The robot's deck stands on a trough folded from 3 mm aluminium sheet, and four M8 screws hold the trough's floor down on the column. Left alone, the screw heads would bear on thin sheet while the deck tilts with up to 70 N m. Design a piece that lies on the floor and spreads their grip.

Positions count from the column's axis. The column's top under the floor is 150 mm in diameter. The screws are on a 78 mm square. Two 6 mm dowels at 55 mm to either side stand 5 mm up through the floor, and they are to locate the trough only. Cables rise through a 66 mm hole in the middle. The trough's walls are 158 mm apart inside, with bends of 3 mm radius. Along the trough, motor drives begin at 72 mm on both sides.

A flat plate is enough, so it is laser cut from 6 mm 6061-T6 and tumbled to take off the burrs. It is twice as thick as the floor that it backs.

Across the trough it is 148 mm wide. The flat of the floor between the bends is 152 mm, so the plate lies down fully and still reaches within 2 mm of each bend. There it passes the load straight to the walls. Along the trough it is 136 mm, which leaves 4 mm to the drives. The floor is thus clamped over nearly the whole of the column's top.

When the deck tilts over a corner, the moment pulls one screw with 70 / (2 x 0.055) = 640 N. The screws' holes are 9 mm. The dowel holes are 6.5 mm, so the plate doesn't compete with the trough for location. The middle hole is 66 mm, like the floor's.

CAD program (CadQuery, mm):

```python
"""Head doubler."""

import cadquery as cq

SIDES = (-1, 1)
CORNERS = [(a, b) for b in SIDES for a in SIDES]
CLEAR = {3: 3.4, 4: 4.5, 5: 5.5, 6: 6.6, 8: 9}
COLUMN_WAY = 60
CAP_HOLES = 78
DOWEL_D = 6
DOWEL_X = 55
DOUBLER = (148, 136)
DOUBLER_T = 6


def grid(dx, dy, x=0, y=0):
    return [(x + a * dx / 2, y + b * dy / 2) for a, b in CORNERS]


def pad(size, corner, t):
    """A flat piece with round corners."""
    return cq.Workplane("XY").box(*size, t, centered=(True, True, False)).edges("|Z").fillet(corner)


DOWELS = [(s * DOWEL_X, 0) for s in SIDES]


def make_head_doubler():
    """Clamps the head's floor to the column, out to the side walls."""
    doubler = pad(DOUBLER, 6, DOUBLER_T)
    for spots, d in (([(0, 0)], COLUMN_WAY + 6), (grid(CAP_HOLES, CAP_HOLES), CLEAR[8]), (DOWELS, DOWEL_D + 0.5)):
        doubler = doubler.cut(cq.Workplane("XY").pushPoints(spots).circle(d / 2).extrude(DOUBLER_T))
    return doubler


result = make_head_doubler()
```
